Top of the fan housing on a servo motor. x runs across and y up from the motor's axis, z rearward from the housing's front edge; sizes in mm.
- Side walls: flange undersides at y 84.2, from x ±103 outward, z 1.6 to 138.
- Fan plate inside: x ±98.9, y up to 153.9, slid in from the rear; its M8 screws at x ±121, z 82.
- Fan connector's pedestal on top: centre x 0, z 68; four M3 at 32 square; a 12 mm neck for two leads.
- Signal plug, M23: comes in from −x at y 109, z 18, to a socket whose mouth is at x −55, and is fitted by hand. A grille at z 55.7 keeps fingers from the fan.
- Shroud in front: ends at z −3. The slot in its roof for the power connector, 60 wide about x 0, runs on in this part to z 18.
- Lifting eye, M12: on the −x side at y 130, z 90, screwed into a steel block 63.5 high inside. The pull is 270 N upward, 27 outside the wall.
- Top no higher than y 175.
- 400 a year.

The cover is a hat section, so one bent sheet gives a roof, two walls and two feet. The feet lie under the side walls' flanges, where they are welded and where the fan plate's screws pass. Walls at x ±101 and a roof at y 156 outside leave 0.6 mm round the fan plate.

The sheet is 1.52 mm, laser-cut with four bends. It is S355 because the lifting pull enters here: 270 × 27 = 7,300 N mm tips the eye, which the 63.5 mm block turns into about 115 N at its edges, close to the stiff bends.

On the plug's side the wall and foot are cut away up to y 146 and back to z 55, 7 mm before the eye's block, for fingers must turn the plug's ring inside the wall. An M23 plug is about 26 mm across, so 146 − 109 − 13 = 24 mm is free above it and 55 − 18 − 13 = 24 mm behind it, where a finger needs about 20; a cut to y 131 and z 45 would leave only 9 and 14 mm. Finger and thumb must go in there, for the shroud leaves only 18 + 3 − 13 = 8 mm in front of the plug, and the side wall's flange, whose top is at y 86.5, only 109 − 13 − 86.5 = 9.5 mm below it. A slot 60 mm wide runs 18 mm in from the front of the roof.

The part in build123d (millimetres):

```python
"""Upper fan cover."""

import math
from build123d import *

CLEARANCE = {3: 3.4, 4: 4.5, 5: 5.5, 6: 6.6, 8: 9, 10: 11, 12: 13}
AXIS_HEIGHT = 156
SHEET_T, HEAVY_T = 1.52, 2.28
FAN_HOUSING_AT = 432
FAN_HOUSING_END = 570
CHANNEL_HALF, SIDE_FACE = 101, 154
LEDGE_SCREW_Y = 121
POWER_SLOT_W = 60
POWER_SLOT_END = 450
FAN_MID = -5.5
FAN_HALF = 92
FAN_COVER_LIP = 148
FAN_SCREW_AT = 514
WINDOW_END, WINDOW_TOP = 487, 146
COVER_HOLE_D = 12
PEDESTAL_AT = 500
PLUG_SCREW_PITCH = 32
REAR_EYE_AT, REAR_EYE_Z = 522, 130


def square(pitch):
    return [(x * pitch / 2, y * pitch / 2) for x, y in ((1, 1), (-1, 1), (-1, -1), (1, -1))]


def folded(points, thickness, plane=Plane.XY):
    """The section of a sheet along its middle line, bent with an inner radius of one thickness."""
    with BuildSketch(plane) as sketch:
        with BuildLine():
            FilletPolyline(*points, radius=1.5 * thickness)
            offset(amount=thickness / 2, side=Side.BOTH, kind=Kind.INTERSECTION)
        make_face()
        for end, inner in ((points[0], points[1]), (points[-1], points[-2])):
            heading = math.degrees(math.atan2(end[1] - inner[1], end[0] - inner[0]))
            with Locations(Location(end, heading)):
                Rectangle(thickness, 2 * thickness, align=(Align.MIN, Align.CENTER), mode=Mode.SUBTRACT)
    return sketch.sketch


def radial(x, y, z, way=1):
    """A place whose own z points up (way 1) or down (way -1) across the motor's axis."""
    return Location((x, y, z), (-90 * way, 0, 0))


FAN_HOUSING_L = FAN_HOUSING_END - FAN_HOUSING_AT
SHEET_HOLE = 9.5
FAN_COVER_SEAT = FAN_HALF - HEAVY_T - SHEET_T


def hat_line(seat, lip):
    """The middle line of a channel with two feet that stand on the height seat."""
    foot, wall, top = seat + SHEET_T / 2, CHANNEL_HALF - SHEET_T / 2, AXIS_HEIGHT - SHEET_T / 2
    return [(-lip, foot), (-wall, foot), (-wall, top), (wall, top), (wall, foot), (lip, foot)]


FAN_HOLE = FAN_SCREW_AT - FAN_HOUSING_AT

with BuildPart() as cover:
    extrude(folded(hat_line(FAN_COVER_SEAT + FAN_MID, FAN_COVER_LIP), SHEET_T), FAN_HOUSING_L, dir=(0, 0, 1))
    with Locations(*[radial(side * LEDGE_SCREW_Y, 0, FAN_HOLE) for side in (-1, 1)]):
        Hole(SHEET_HOLE / 2)
    with BuildSketch(Plane.ZX.offset(AXIS_HEIGHT)):
        RectangleRounded(2 * (POWER_SLOT_END - FAN_HOUSING_AT), POWER_SLOT_W, 2)
        with Locations((PEDESTAL_AT - FAN_HOUSING_AT, 0)):
            Circle(COVER_HOLE_D / 2)
            with Locations(*square(PLUG_SCREW_PITCH)):
                Circle(CLEARANCE[3] / 2)
    extrude(amount=-SHEET_T, mode=Mode.SUBTRACT)
    with BuildSketch(Plane.YZ.offset(-SIDE_FACE)):  # window for the signal plug and the fingers that turn its ring
        RectangleRounded(2 * WINDOW_TOP, 2 * (WINDOW_END - FAN_HOUSING_AT), 1)
        with Locations((REAR_EYE_Z, REAR_EYE_AT - FAN_HOUSING_AT)):
            Circle(CLEARANCE[12] / 2)
    extrude(amount=SIDE_FACE - CHANNEL_HALF + SHEET_T, mode=Mode.SUBTRACT)

result = cover.part
```
